Inside a toy drawing robot (100,000 a year, one each) a carriage holds both arm motors and slides 8.5 mm up and down; x is right, y back and z up from the table, with the carriage 2.5 mm below its top. It meets two 28 mm motors, faces at z 52.5, shafts at (±21.5, 19.5), with 0.8 mm ears whose 4.2 mm holes lie 35 mm apart at y 11.5; 4 mm guide pins at (±39.5, -12); a cam 5 mm wide at y -10.5, top at z 40.25, throw 4.25 mm, pushing with 3.4 N; two spring loops at (±4.5, -34.5), z 56.9; and a cover plate at z 62.5, screwed at (±14, -37) and (0, 22). It runs in a bore of 49.5 mm radius, under cranks that reach down to z 55.1, round 8 mm tubes at (±35.3, -20.5), and clear of cables, two more such tubes and a speaker behind y 30 between x -25 and 25. A driver must pass through it to screws below at (±21, -38) and (±38, 22), and it grips the motors' 2.4 mm leads under its floor at (±40.5, 4).

The motors, the cam and the guides set this part's plan, and the cranks set its height. It is a drum of 49 mm radius in moulded ABS, with a 2 mm floor and a wall that thins from 1.8 mm at the floor to 1.5 mm where it stops at z 54.5, under the cranks. A notch at the rear lets cables and speaker pass.

The motors hang through the floor by their ears, on posts with 4 mm spigots that locate them before the screws go in. Bushes reach down to z 37 to lengthen the guide. One bore is round, 4.1 mm, and the other is a slot 0.6 mm longer, so the pins' spacing cannot bind.

The cam makes half a turn, in which its contact wanders 4.25 mm to one side; the pad is 14 mm long, 7 mm each way, and would take it on either. Ribs carry its push from there to the wall. The springs loop over 2 mm pegs on two posts, and three taller posts carry the cover.

The model, in build123d:

```python
"""Carriage."""

import math
from functools import cache
from build123d import *

SHELL_SCREWS = [(s * x, y) for x, y in ((35.3, -20.5), (20.2, 39.2)) for s in (1, -1)]
TUBE_Z = 87
TUBE_D = 7
PILOT = 1.75
BOSS_D = 4.4
FLANGE_T = 2
PILOT_DEEP = 6  # where a boss is not cored to its root
FRAME_SCREWS = [(s * x, y) for x, y in ((21, -38), (38, 22)) for s in (1, -1)]
DRIVER_D = 5  # the way through carriage and cover to the frame's screws
LIFT_Y, LIFT_Z = -17, 29.5  # the lift motor's face and shaft
CAM_R, CAM_W = 9, 5
LIFT_UP, LIFT_DOWN = 2.5, 6  # the nib goes from 8 over the paper to 0.5 under it; the arms' sag and play take 2 to 4 of that height
GUIDES = [(-39.5, -12), (39.5, -12)]
GUIDE_D = 4
BUSH_D, BUSH_LAND, BUSH_Z = 7.4, 2.5, (37, 69)  # from the foot of the carriage's bush to the top of the cover's
LEAD_CLIP = (40.5, 4)
DRUM_R, DRUM_WALL, DRUM_Z, DRUM_NOTCH = 49, 1.8, (42, 54.5), (26, 29)
COVER_Z = 62.5
COVER_SCREWS = [(-14, -37), (14, -37), (0, 22)]
MOTOR_D = 28
MOTOR_OFFSET = 8
MOTOR_EARS = 35
MOTOR_PLATE = 0.8
MOTOR_BOX = (14.6, 17)
SHAFT_Z = (4, 10)
MOTOR_Z = 52.5
MOTOR_EAR_HOLE = 4.2
MOTOR_PILOT = 2.05
HOOK_PEG_D = 2
HOOK_Z = 56.9
ANCHORS = [(-4.5, -34.5), (4.5, -34.5)]
BIAS_WIRE = 0.4
SHOULDER_X = 21.5
SHOULDER_Y = 19.5
RUNNING = 0.1
CAM_THROW = (LIFT_UP + LIFT_DOWN) / 2
MOTOR_SCREWS = [(s * SHOULDER_X + e * MOTOR_EARS / 2, SHOULDER_Y - MOTOR_OFFSET) for s in (-1, 1) for e in (-1, 1)]
SHOULDERS = [(-SHOULDER_X, SHOULDER_Y), (SHOULDER_X, SHOULDER_Y)]
CAM_Y = LIFT_Y + SHAFT_Z[0] + CAM_W / 2
CAM_TOP = LIFT_Z + CAM_R + CAM_THROW - LIFT_UP
ORIGIN = [(0, 0)]
CUT = Mode.SUBTRACT


def peg(spots, d, z0, z1, draft=0.5, mode=Mode.ADD, on=Plane.XY):
    """Round bosses or holes, d across at z0, that narrow toward z1 by the draft (or widen, if it is negative)."""
    h = abs(z1 - z0)
    radii = (d / 2, d / 2 - h * math.tan(math.radians(draft)))[:: 1 if z1 > z0 else -1]
    with Locations(*[on.location * Pos(x, y, (z0 + z1) / 2) for x, y in spots]):
        return Cone(*radii, h, mode=mode) if draft else Cylinder(d / 2, h, mode=mode)


def rib(x0, x1, y0, y1, z0, z1, draft=0.6, r=0, mode=Mode.ADD, on=Plane.XY):
    """A rib or pocket with these sides at z0 and corners of radius r."""
    ends = []
    for z, less in ((z0, 0), (z1, abs(z1 - z0) * math.tan(math.radians(draft)))):
        with BuildSketch(on.offset(z)) as end, Locations(((x0 + x1) / 2, (y0 + y1) / 2)):
            size = abs(x1 - x0) - 2 * less, abs(y1 - y0) - 2 * less
            RectangleRounded(*size, r - less) if r else Rectangle(*size)
        ends.append(end.sketch)
    return loft(ends, ruled=True, mode=mode)


def web(a, b, z0, z1):
    """A rib from a to b in plan, thinnest at z0."""
    along = Vector(b) - Vector(a)
    rib(0, along.length, -0.5, 0.5, z0, z1, -0.5, on=Plane((*a, 0), along, (0, 0, 1)))


def guide_bores(z0, z1):
    """A round bore on one guide pin and a slot on the other, so that their spacing cannot bind. Each bears on a land at z0 and is relieved from there to z1."""
    land, (x, y) = z0 + math.copysign(BUSH_LAND, z1 - z0), GUIDES[1]
    for start, end, draft in ((z0, land, 0), (land, z1, -4)):
        r = (GUIDE_D + RUNNING) / 2
        peg(GUIDES[:1], 2 * r, start, end, draft, CUT)
        rib(x - r - 0.3, x + r + 0.3, y - r, y + r, start, end, draft, r - 0.05, CUT)


def tube_d(z):
    """The diameter, at height z, of the fixed tubes that the drum slides round."""
    return TUBE_D + 2 * (TUBE_Z - z) * math.tan(math.radians(0.5))


@cache
def make_carriage():
    """The drum that slides on the guide pins. The shoulder motors hang through its floor"""
    (z0, z1), (notch_x, notch_y) = DRUM_Z, DRUM_NOTCH
    floor, seat = z0 + FLANGE_T, MOTOR_Z - MOTOR_PLATE
    with BuildPart() as room:
        peg(ORIGIN, 2 * (DRUM_R - DRUM_WALL), floor, z1, -0.6)
        rib(-notch_x - DRUM_WALL, notch_x + DRUM_WALL, notch_y - DRUM_WALL, 60, floor, z1, 0.6, 4, CUT)
    with BuildPart() as drum:
        peg(ORIGIN, 2 * DRUM_R, z0, z1, 0.9)
        rib(-notch_x, notch_x, notch_y, 60, z0, z1, -0.6, 2.2, CUT)  # way for cables, rear posts and speaker
        add(room.part, mode=CUT)
        peg(MOTOR_SCREWS, 5.4, seat, floor, -0.6)
        peg(MOTOR_SCREWS, MOTOR_EAR_HOLE - 0.2, seat, MOTOR_Z - 0.2, 3)  # spigots in the motors' ears
        peg(MOTOR_SCREWS, MOTOR_PILOT, MOTOR_Z, z0 + 1.4, mode=CUT)
        peg(COVER_SCREWS, BOSS_D, COVER_Z, floor, -0.6)
        peg(ANCHORS, BOSS_D, HOOK_Z - BIAS_WIRE / 2, floor, -0.6)  # the bias springs' posts, whose pegs the cover shuts
        peg(ANCHORS, HOOK_PEG_D, HOOK_Z - BIAS_WIRE / 2, COVER_Z - 0.2)
        peg(ANCHORS, BOSS_D / 2, z0, HOOK_Z - FLANGE_T, mode=CUT)
        peg(GUIDES, BUSH_D, z0, BUSH_Z[0])
        guide_bores(BUSH_Z[0], floor)
        for x in [s * LEAD_CLIP[0] + e * 1.8 for s in (1, -1) for e in (1, -1)]:  # fins that pinch the motors' leads
            rib(x - 0.65, x + 0.65, LEAD_CLIP[1] - 2, LEAD_CLIP[1] + 2, z0, z0 - 5.5)
        rib(-7, 7, CAM_Y - 3.5, CAM_Y + 3.5, z0, CAM_TOP, 1, 1.5)  # the pad that rides on the cam
        rib(-5.3, 5.3, CAM_Y - 1.8, CAM_Y + 1.8, floor, CAM_TOP + FLANGE_T, 1, 0.6, CUT)
        for x, y in SHOULDERS:
            y -= MOTOR_OFFSET
            peg([(x, y)], MOTOR_D + 0.3, z0, floor, -1, CUT)
            rib(x - MOTOR_BOX[0] / 2 - 0.4, x + MOTOR_BOX[0] / 2 + 0.4, y - MOTOR_BOX[1] - 0.5, y, z0, floor, -1, mode=CUT)
        peg(SHELL_SCREWS[:2], tube_d(z0) + 1.4, z0, floor, -1, CUT)
        peg(FRAME_SCREWS, DRIVER_D, z0, floor, -1, CUT)
        for x, y in COVER_SCREWS[:2]:  # ribs that carry the cam's push to the wall
            for y0, y1 in ((-math.sqrt(DRUM_R**2 - x**2) + 1.2, y), (y, CAM_Y + 3)):
                web((x, y0), (x, y1), z1 - 1, floor)
        rib(-DRUM_R + 1.6, DRUM_R - 1.6, CAM_Y + 2.4, CAM_Y + 3.6, z1 - 4, floor, -0.5)
        peg(COVER_SCREWS, PILOT, COVER_Z, COVER_Z - PILOT_DEEP, mode=CUT)
        peg(COVER_SCREWS, BOSS_D / 2, z0, COVER_Z - PILOT_DEEP - FLANGE_T, mode=CUT)
    return drum.part


result = make_carriage()
```
